On each side of a robot's round head sits a disc-shaped ear that holds a microphone and covers a 48 mm opening in the shell, 300 a year in all. Its seat is a 27 mm boss of the head's inner frame, 114.25 mm from the head's middle and 0.25 mm proud of the shell's flat side, with two holes for M4 x 16 screws from inside, 9 mm above and below the centre, which have 10 mm of boss to pass, and a 4 mm hole between them for the microphone's lead. A round cap 66 mm across, with a 4 mm hole in its middle for the sound, closes the outside, and the microphone sits in a rubber sleeve 10.6 mm across and 6 mm long; the ear bears only handling and wiping.

Nothing should show outside, so the screws come from within and the ear needs threads in its back. It is printed in ABS, flat on its seat. Two 5 mm holes take M4 inserts 6 mm long, which match the 6 mm of screw left after the boss.

The disc is 72 mm across, which covers the 48 mm opening with 12 mm to spare all round, and 13.75 mm thick. Its outer edge is rounded to 1.2 mm.

The cap drops into a recess 66.6 mm across and 1.5 mm deep, where it is glued to a ledge and to the central boss. Between boss and rim a ring-shaped pocket goes down to a 3 mm floor; it saves material, opens upward for printing and is hidden by the cap.

The microphone's seat is 10 mm across, so its 10.6 mm rubber sleeve is squeezed and holds without glue. The seat is 6 mm deep, which brings the microphone level with the underside of the cap.

CAD program (FreeCAD, mm):

```python
"""Ear. Holds a microphone; two screws draw it to the head's inner frame from inside.

z = 0 is its seat on the frame's boss; z points outward from the head, and x upward.
"""

import FreeCAD as App
import Part
from FreeCAD import Vector

WALL = 3
SEAM = 0.5  # half of it is the gap between the ear's back and the shell's flat side
HEAD_SIDE = 114
EAR_D = 72
EAR_RING_X = 128
EAR_CAP_D = 66
EAR_SCREWS = (-9, 9)
EAR_BOSS = 28
MIC_D = 10
MIC_L = 6


def drilled(holes, z0, z1):
    """Cylinders along z for a list of (diameter, places)."""
    return [Part.makeCylinder(d / 2, z1 - z0, Vector(x, y, z0)) for d, places in holes for x, y in places]


EAR_SEAT = EAR_RING_X - HEAD_SIDE - SEAM / 2 - 1.5  # floor of the recess for the cap

height = EAR_RING_X - HEAD_SIDE - SEAM / 2
ear = Part.makeCylinder(EAR_D / 2, height)
ear = ear.makeFillet(1.2, [e for e in ear.Edges if e.CenterOfMass.z > height - 0.01])
ear = ear.cut(drilled([(EAR_CAP_D + 0.6, [(0, 0)])], EAR_SEAT, height))
pocket = Part.makeCylinder(EAR_D / 2 - 6, height, Vector(0, 0, WALL))
pocket = pocket.cut(Part.makeCylinder(EAR_BOSS / 2 + 1, height, Vector(0, 0, WALL)))
ear = ear.cut(pocket)
ear = ear.cut(drilled([(5, [(z, 0) for z in EAR_SCREWS]), (4, [(0, 0)])], 0, height))
ear = ear.cut(drilled([(MIC_D, [(0, 0)])], EAR_SEAT - MIC_L, height))

result = ear
Part.show(result)
```
